On the chest of a walking exoskeleton, a circuit board of 66 × 200 mm needs a base that holds it off the corset and guards its soldered side. From the board's centre, its six M3 screws stand at x = ±28.5 and y = -94, 0 and 94 mm; the corset offers four M4 threads at x = ±12 and y = ±55. Socket pegs come through the board as far as 30 mm from its long centreline, at y = 21 to 77 and -49 to -76. The upper end carries a stop button with an M8 neck and a nut 13 mm across flats. The board's relays and regulator give off some heat. Two bases a year, for indoor use.

The base lies close behind live solder joints, so it is phenolic laminate, which insulates and can be tapped. It is milled from one piece, 66 × 200 × 20 mm, with a 4 mm floor for the M4 screws.

The main pocket is 48 mm wide. That leaves rails of 9 mm for the M3 threads, 10 mm deep. Between the screws it widens to 61 mm in two bays, each 80 mm long, to clear the pegs; the walls there are 2.5 mm.

The button's 8.2 mm hole goes through the 4 mm end wall, 12 mm above the base. Its nut is 15 mm over the corners and so clears both floor and board by 0.5 mm. Twelve 4 mm holes along each side let air through the bays.

The model, in build123d:

```python
"""Chest block."""

from collections import namedtuple
from math import cos, radians, sin
from build123d import *

Hole = namedtuple("Hole", "at along d depth kind sink turn", defaults=("drill", 0, 0))  # kind: drill, flat, seat, slot, ream, blind ream, tap or blind tap
BACK_Y = (0, -1, 0)
BACK_Z = (0, 0, -1)
PITCH = {2.5: 0.45, 3: 0.5, 4: 0.7, 5: 0.8, 6: 1, 20: 1}
CLEAR = {2.5: 2.9, 3: 3.4, 4: 4.5, 5: 5.5, 6: 6.6}
LEAD_IN = 0.4
SLOT_ROOM = 0.6  # a dowel's slot is so much longer than wide


def polar(r, angle, about=(0, 0)):
    return about[0] + r * cos(radians(angle)), about[1] + r * sin(radians(angle))


def mouth(hole):
    """The diameter of a hole's countersink or lead-in, if it has one."""
    return hole.sink or (hole.d + 2 * LEAD_IN if hole.kind in ("ream", "blind ream", "seat") and hole.d >= 6 else 0)


def down(spots, z, *hole):
    return [Hole((x, y, z), BACK_Z, *hole) for x, y in spots]


BLOCK = (66, 200, 20)
BLOCK_POCKET = (48, 192)
BLOCK_FLOOR = 4
BUTTON_Z = 12
BLOCK_BAY, BAY_PITCH = (61, 80), 94  # between the board's screws the pocket widens, to clear the sockets' pegs and pins
VENT_D, VENTS = 4, [k * y for k in (1, -1) for y in range(17, 80, 12)]
BLOCK_SCREWS = [(x, y) for x in (-12, 12) for y in (-55, 55)]
BOARD_SCREWS = [(x, y) for x in (-28.5, 28.5) for y in (-94, 0, 94)]
BLOCK_HOLES = [*down(BLOCK_SCREWS, BLOCK_FLOOR, CLEAR[4], BLOCK_FLOOR), *down(BOARD_SCREWS, BLOCK[2], 3, 10, "blind tap"),
               Hole((0, BLOCK[1] / 2, BUTTON_Z), BACK_Y, 8.2, 4), *[Hole((k * BLOCK[0] / 2, y, BUTTON_Z), (-k, 0, 0), VENT_D, 3) for k in (1, -1) for y in VENTS]]
STANDING = (Align.CENTER, Align.CENTER, Align.MIN)


def drill(holes):
    for h in holes:
        if h.kind == "slot":
            with BuildSketch(Plane(h.at, x_dir=(*polar(1, h.turn), 0), z_dir=h.along)) as oblong:
                SlotCenterToCenter(SLOT_ROOM, h.d)
            extrude(oblong.sketch, h.depth, dir=h.along, mode=Mode.SUBTRACT)
            continue
        with Locations(Plane(h.at, z_dir=h.along).location):
            Cylinder(h.d / 2, h.depth, align=STANDING, mode=Mode.SUBTRACT)
            if h.kind == "blind tap":
                Cylinder((h.d - PITCH[h.d]) / 2, h.depth + 3 * PITCH[h.d], align=STANDING, mode=Mode.SUBTRACT)
            if h.kind == "blind ream":
                Cylinder(h.d / 2 - 0.1, h.depth + 1, align=STANDING, mode=Mode.SUBTRACT)
            if mouth(h):
                Cone(mouth(h) / 2, h.d / 2, (mouth(h) - h.d) / 2, align=STANDING, mode=Mode.SUBTRACT)


with BuildPart() as block:
    with BuildSketch():
        RectangleRounded(*BLOCK[:2], 3)
    extrude(amount=BLOCK[2])
    with BuildSketch(Plane.XY.offset(BLOCK_FLOOR)):
        RectangleRounded(*BLOCK_POCKET, 7)
        with GridLocations(0, BAY_PITCH, 1, 2):
            RectangleRounded(*BLOCK_BAY, 7)
    extrude(amount=BLOCK[2], mode=Mode.SUBTRACT)
    drill(BLOCK_HOLES)

result = block.part
```
